In the body of a spraying drone two flat plates lie 43 mm apart, and a landing leg is bolted under the lower one. We need a piece between the plates, over the leg's foot, so that a hard landing's moment of 31 N m loads both plates and doesn't bend the lower one alone. Two M4 bolts, 10.5 mm apart on a line across the machine, run down through everything into the foot; the upper plate ends 10.8 mm outboard of the point midway between them, and 1,200 pieces are needed a year.

Spread over the 43 mm between the plates, the moment becomes a couple of about 0.7 kN, one force in each plate. For that the piece must fill the gap, stand square and be stiff against tipping. Two loose spacers would each tip on their own, so I make one block for both bolts.

It is flat bar of 6061-T6, 20 x 10 mm, sawn to 43 mm. The long side lies across the machine, the way the leg pushes, and its end stays just inside the plate's edge. Two 4.5 mm holes run the full length, 5.25 mm each side of the middle, and leave 2.5 mm of metal at the ends and 2.75 mm at the sides.

Only the sawn length matters for fit, and the holes are drilled in a jig. Nothing needs milling. The block is tumbled to take off the saw's burr, then anodised.

The model, in OpenSCAD:

```openscad
// Leg post. Stands between the plates over a leg socket: the leg's moment goes into both as a couple, and doesn't bend the lower one.

$fn = 96;

eps = 0.5;
clear_m4 = 4.5;
saddle_h = 21.5;
leg_post = [20, 10, 2 * saddle_h];
foot_screw_x = [-9.5, 1];
leg_post_x = (foot_screw_x[0] + foot_screw_x[1]) / 2;

module through(d, thickness) {
    translate([0, 0, -eps])
        cylinder(d = d, h = thickness + 2 * eps);
}

difference() {
    translate([-leg_post[0] / 2, -leg_post[1] / 2, 0])
        cube(leg_post);
    for (x = foot_screw_x)
        translate([x - leg_post_x, 0, 0])
            through(clear_m4, leg_post[2]);
}
```
